This is the hub of a welded suspension link, of which a tracked chassis has six, or 360 a year. It joins two 6 mm steel plates whose inner faces are 29 mm to either side of its middle, and which leave a radius of at least 20 mm round the pivot. It holds two pressed bushes of 18 mm outside diameter, each 17 mm long with its flange, which is 24 mm across and 1 mm thick, that run on a 16 mm pin; the frame plates outside them are 74 mm apart, the load reaches 6.4 kN across the pivot, and the place is wet and gritty.

One tube through both plates keeps the two bushes on one axis. Two short hubs would each tilt with their own weld.

The length follows from the frame: 74 mm less two flanges and 0.2 mm of play at each end is 71.6 mm. The tube then stands 0.8 mm proud of the link's plates, and the flanges rest on its ends and run against the frame plates.

Left open, the 0.2 mm of play at each flange would let water and grit into the bushes. So a greased NBR O-ring 24 x 1.5 goes round each flange before the link is fitted. The 1.2 mm between the tube's end and the frame plate squeezes it by 0.3 mm, and still by 0.1 mm when the link has moved all its play to the other side. The tube's end face is flat out to 27 mm across, just as far as the ring reaches.

I choose 28 mm outside and, once reamed, 18 mm bore. The wall of just over 5 mm stands up to welding, the end face carries the 24 mm flange fully, and the link plates keep almost 6 mm of metal round the hole. The plates sit over the bushes, so the load passes nearly straight through and hardly bends the tube.

It is turned from S355, which welds without preheating at this size. The bore is turned to 17.7 mm and reamed to 18 mm after welding, since the heat shrinks it under the plates. Turned to 18 mm at once, it would leave the reamer nothing to cut beside the plates.

The part in OpenSCAD (millimetres):

```openscad
// Pivot tube.

$fn = 96;

tube_d = 28;
tube_bore = 17.7;  // the bore is reamed to 18 after welding
tube_half = 35.8;

// Sleeve with broken edges.
module bored(outside, bore, start, end, edge = 0.5) {
    a = bore / 2;
    b = outside / 2;
    rotate_extrude()
        polygon([
            [a + edge, start], [b - edge, start],
            [b, start + edge], [b, end - edge],
            [b - edge, end], [a + edge, end],
            [a, end - edge], [a, start + edge]
        ]);
}

bored(tube_d, tube_bore, -tube_half, tube_half);
```
